- Reaches from a gripper's jaw to a forging that lies well to one side of that gripper. Six a year.
- Datum: front face of the steel seat plate on the jaw, and the gripper's middle; jaw open.
- Seat plate: 31 to 146 mm to the near side, 105 mm high.
- Grip insert: 105 mm long and 22 high, level with the plate's lower edge. Its back lies 313 mm to the near side, facing away from the forging, and runs from 142 to 247 mm ahead.
- The insert has two M8 threads, 80 mm apart about its middle, and must come off with hand tools from outside.
- A jammed forging pushes the insert outward with 3.1 kN.
- Radiant heat and scale.

The insert lies far outside the seat plate, so the arm is a crank. The push acts 194.5 mm ahead of the plate, and what counts is how far back a section lies from that line.

I mill it from a plasma-cut S355 blank, 22 mm thick like the insert, and weld it to the plate along a root 113 mm wide. The sloping part is about 59 mm wide at the first hole. Four 31 mm holes and a 4 mm pocket lighten it. At the first hole the moment is 3,100 × 0.1575 = 488 N m, and the 18 mm floor alone sees about 60 MPa with the direct pull. That is low for S355; I keep the width because a long crank needs stiffness.

The end is 40 mm wide, with two 9 mm holes right across it, so the insert's screws go in from outside. The pocket's rim is doubled to 12 mm at weld and tip.

The model, in build123d:

```python
"""Finger arm A. The origin is in the gripper's middle, 114 mm behind the seat plate's front face and level with the plate's lower edge; x runs ahead, -y to the near side, z up."""

from collections import namedtuple
from functools import cache
from build123d import *

BOTH = (-1, 1)
CLEARANCE = {3: 3.4, 4: 4.5, 5: 5.5, 6: 6.6, 8: 9, 10: 11, 12: 13.5}
COUNTERBORE = {5: 9.5, 6: 11, 8: 14.5, 10: 18, 12: 22}
LEAD_IN, EDGE_BREAK = 0.5, 0.3
Bore = namedtuple("Bore", "at way kind d depth through pitch sink")  # way: into the metal; sink: (diameter, depth) of a counterbore


def drilled(at, way, d, depth, through=True, sink=None):
    return Bore(at, way, "drill", d, depth, through, 0, sink)


def clear(at, way, screw, depth, sunk=0):
    return drilled(at, way, CLEARANCE[screw], depth, sink=(COUNTERBORE[screw], sunk) if sunk else None)


def pilot(hole):
    """Diameter and full depth of the drill that starts a hole."""
    if hole.kind == "drill":
        return hole.d, hole.depth
    d = hole.d - (hole.pitch or 0.2)
    return round(d, 1) if d < 13 else round(d * 4) / 4, hole.depth + (0 if hole.through else 3 * hole.pitch or 1.5)


GRIPPER_Y = (-365, -65, 365)
JAW_FRONT = 98
JAW_OUTER = 146
JAW_INNER = 31
FINGER_T = 16
ARM_ROOT, ARM_TIP, ARM_T, ARM_RIM, ARM_POCKET_DEPTH = JAW_FRONT + FINGER_T, 361, 22, 6, 4
INSERT_L = 105
INSERT_SCREWS = 40
GRIP_X, GRIP_HALF = ARM_TIP - INSERT_L / 2, 123
DIE_PITCH = 460
GRIP_OFFSET = [GRIPPER_Y[2] - (2 - k) * DIE_PITCH - y for k, y in enumerate(GRIPPER_Y)]  # the cranks bring the grips to the die pitch
Finger = namedtuple("Finger", "gripper side heel width inner_knee outer_knee hole_d first_hole hole_step holes screw")
FINGERS = (Finger(0, -1, [(131, -39, 12)], 40, 244, 178, 31, (151, -167), (18, -47), 4, 50),
           Finger(0, 1, [(124, 32, 8.5)], 33, 232, 252, 24, (171, 33), (20, -24), 4, 45),
           Finger(1, -1, [], 26, 250, 245, 20, (160, -115), (0, 0), 1, 35),
           Finger(1, 1, [], 26, 250, 252, 20, (160, 94), (0, 0), 1, 35),
           Finger(2, -1, [], 26, 250, 245, 20, (160, -105), (0, 0), 1, 35),
           Finger(2, 1, [], 26, 250, 245, 20, (160, 105), (0, 0), 1, 35))


def finger_face(finger):
    """The y of the face that carries a finger's insert."""
    return GRIP_OFFSET[finger.gripper] + finger.side * GRIP_HALF


def arm_screw_holes(finger):
    return [clear((GRIP_X + s * INSERT_SCREWS, finger_face(finger) + finger.side * finger.width, ARM_T / 2), (0, -finger.side, 0), 8, finger.width) for s in BOTH]


@cache
def hole_shape(hole):
    """What a hole takes out, along +z from its mouth; a blind one ends in the drill's point."""
    d, depth = pilot(hole)
    r, lead = hole.d / 2, LEAD_IN * (hole.kind == "ream")
    mouth = [(hole.sink[0] / 2, 0), (hole.sink[0] / 2, hole.sink[1]), (r, hole.sink[1])] if hole.sink else [(r + lead, 0), (r, lead)]
    floor = [(0, depth)] if hole.through else [(d / 2, hole.depth), (d / 2, depth), (0, depth + 0.3 * d)]
    with BuildPart() as shape:
        revolve(half_section(list(dict.fromkeys([(0, 0), *mouth, (r, hole.depth), *floor]))), Axis.Z)
    return shape.part


def cut_holes(holes):
    kinds = {}
    for hole in holes:
        kinds.setdefault(hole._replace(at=None, way=None), []).append(Plane(hole.at, z_dir=hole.way))
    for kind, mouths in kinds.items():
        shape = hole_shape(kind)
        with Locations(*mouths):
            add(shape, mode=Mode.SUBTRACT)


def outline(corners, plane=Plane.XY):
    """A sketch through corners (u, v), or (u, v, radius) where the corner is rounded."""
    points = [c[:2] for c in corners]
    if sum(a[0] * b[1] - a[1] * b[0] for a, b in zip(points, points[1:] + points[:1])) < 0:
        points.reverse()
    with BuildSketch(plane) as sketch:
        Polygon(*points, align=None)
        for corner in corners:
            if len(corner) == 3 and corner[2]:
                fillet(sketch.vertices().sort_by_distance((*corner[:2], 0))[0], corner[2])
    return sketch.sketch


def half_section(points):
    """The section of a round piece, as radius and height."""
    return outline(points, Plane.XZ)


def pierce(points, d, plane=Plane.XY):
    with Locations(plane):
        with Locations(*points):
            Cylinder(d / 2, 200, mode=Mode.SUBTRACT)


def break_edges(axis, size=EDGE_BREAK):
    """Chamfers the rims of a plate's two outer faces."""
    levels = faces().filter_by(axis).group_by(axis)
    chamfer([edge for side in (*levels[0], *levels[-1]) for edge in side.edges()], size)


def arm_corners(finger):
    inner, s = finger_face(finger), finger.side
    outer = inner + s * finger.width
    return [(ARM_ROOT, s * (JAW_INNER + 1), 0), *finger.heel, (finger.inner_knee, inner, 8.5), (ARM_TIP, inner, 1), (ARM_TIP, outer, 2),
            (finger.outer_knee, outer, 25), (ARM_ROOT, s * (JAW_OUTER - 1), 0)]


def arm_pocket(finger):
    """The pocket leaves a rim all round, twice as wide at the weld and at the tip."""
    corners = [Vector(corner[:2]) for corner in arm_corners(finger)]
    sides = [(a, (b - a).normalized()) for a, b in zip(corners, corners[1:] + corners[:1]) if (b - a).length > 20]
    sides = [(a + way.rotate(Axis.Z, finger.side * 90) * ARM_RIM * (2 if abs(way.X) < 0.01 else 1), way) for a, way in sides]
    meets = [a + u * ((b - a).cross(v).Z / u.cross(v).Z) for (a, u), (b, v) in zip(sides, sides[1:] + sides[:1])]
    return outline([(p.X, p.Y, 6.5) for p in meets], Plane.XY.offset(ARM_T))


def arm_windows(finger):
    return [(finger.first_hole[0] + k * finger.hole_step[0], finger.first_hole[1] + k * finger.hole_step[1]) for k in range(finger.holes)]


def window_rims(arm):
    """Where the lightening holes lie wholly in the pocket's floor."""
    return [rim for floor in arm.faces().filter_by(Axis.Z).group_by(Axis.Z)[1] for rim in floor.inner_wires()]


finger = FINGERS[0]

with BuildPart() as arm:
    extrude(outline(arm_corners(finger)), amount=ARM_T)
    extrude(arm_pocket(finger), amount=-ARM_POCKET_DEPTH, mode=Mode.SUBTRACT)
    fillet(arm.faces().filter_by(Axis.Z).sort_by(Axis.Z)[1].edges(), 3)
    pierce(arm_windows(finger), finger.hole_d)
    break_edges(Axis.Z)
    chamfer([rim.edge() for rim in window_rims(arm)], EDGE_BREAK)
    cut_holes(arm_screw_holes(finger))

result = arm.part
```
